This part encloses the motor of an outdoor actuator (IP44) and carries the end cap. It bears no thrust, only knocks and the cap.

Measure forward from the motor's mounting face, on the motor's axis.
- Motor: 48 across, 90 long, terminals to 97. It is already mounted when the shell goes on from the front.
- Gearbox socket: M54x1 from 2 to 8.6, then a lead-in that widens from 55.8 at 9.5 to 57.3 at its front face, 11.5. An O-ring 51 x 3.5 seals there.
- Cap: a spigot 44.75 across and 14.5 long, which must stay 1 mm off the motor. It takes an O-ring 44 x 2 and is held by an M3 set screw from the side, 8 behind the cap's shoulder. The motor's leads run to a socket in the cap, and lie on the front edge of the shell's bore while the cap is off.
- A parallel tube's surface passes 32.8 from the axis.

Yearly need: 4,000.

A long thin cover with a thread at one end is cheapest from drawn 6063-T6 tube, turned and anodised.

Motor 90, gap 1 and cap spigot 14.5 add up to a length of 105.5 mm. The outside is 56, which leaves 4.8 mm to the parallel tube. The bore is 49 from the rear, so the shell slides over the motor with 0.5 mm a side. The last 14.5 mm narrow to 45 for the cap, which also leaves 5.5 mm of wall for the set screw's thread.

In front of the M54x1 thread a 51 mm neck holds the O-ring between shoulder and lead-in. The wall there is only 1 mm, enough because no thrust passes. The shoulder stops 1 mm short of the gearbox, so the thread's end seats first.

The cap's O-ring groove lies 12 mm from the front, behind the set screw, so water entering at the screw stays outside the seal.

CAD program (FreeCAD, mm):

```python
"""Motor shell. Z runs rearward on the motor's axis, and the motor's mounting face is at Z = 1.5 (FLOOR_X)."""

import FreeCAD as App
import Part
from FreeCAD import Vector

EDGE = 0.5
SEAT_L = 10
FLOOR_X = 1.5
SEAT_THREAD = 54
TUBE_D = 56
NECK_D = 51
SEAT_GAP = 1
NECK_L = 4.5
SHOULDER_X = -SEAT_L - SEAT_GAP
NECK_X = SHOULDER_X + NECK_L
SHELL_FRONT_X, SET_SCREW_D, SET_SCREW_Z = -104, 3, 8
SHELL_BORE = 49
CAP_SEAT = 45
CAP_SPIGOT = 14.5
GLAND_D = 47.7
GLAND_W = 2.65
GLAND_X = SHELL_FRONT_X + 12


def rod(d, z0, z1):
    """A round step between two heights."""
    return Part.makeCylinder(d / 2, z1 - z0, Vector(0, 0, z0))


def mouth(d, z, size, way):
    """A lead-in of 45 degrees on a bore that runs from z up (1) or down (-1)."""
    return Part.makeCone(d / 2 + size, d / 2 - 0.1, size + 0.1, Vector(0, 0, z), Vector(0, 0, way))


def rim(part, d, *heights):
    """The circular edges of one diameter at the given heights."""
    circles = [e for e in part.Edges if isinstance(e.Curve, Part.Circle)]
    return [e for e in circles for z in heights
            if abs(2 * e.Curve.Radius - d) + abs(e.Curve.Center.z - z) < 1e-4]


shell = rod(TUBE_D, SHELL_FRONT_X, SHOULDER_X)
shell = shell.fuse(rod(NECK_D, SHOULDER_X, NECK_X))
shell = shell.fuse(rod(SEAT_THREAD, NECK_X, FLOOR_X)).removeSplitter()
shell = shell.makeChamfer(
    EDGE, rim(shell, TUBE_D, SHELL_FRONT_X, SHOULDER_X) + rim(shell, SEAT_THREAD, FLOOR_X)
)
shell = shell.cut(rod(CAP_SEAT, SHELL_FRONT_X, FLOOR_X))
shell = shell.cut(mouth(CAP_SEAT, SHELL_FRONT_X, EDGE, 1))  # the leads lie on this edge while the cap is off
shell = shell.cut(rod(GLAND_D, GLAND_X - GLAND_W / 2, GLAND_X + GLAND_W / 2))
shell = shell.cut(rod(SHELL_BORE, SHELL_FRONT_X + CAP_SPIGOT, FLOOR_X))
shell = shell.cut(
    Part.makeCylinder(SET_SCREW_D / 2, TUBE_D, Vector(0, 0, SHELL_FRONT_X + SET_SCREW_Z), Vector(-1, 0, 0))
)

result = shell.removeSplitter()
Part.show(result)
```
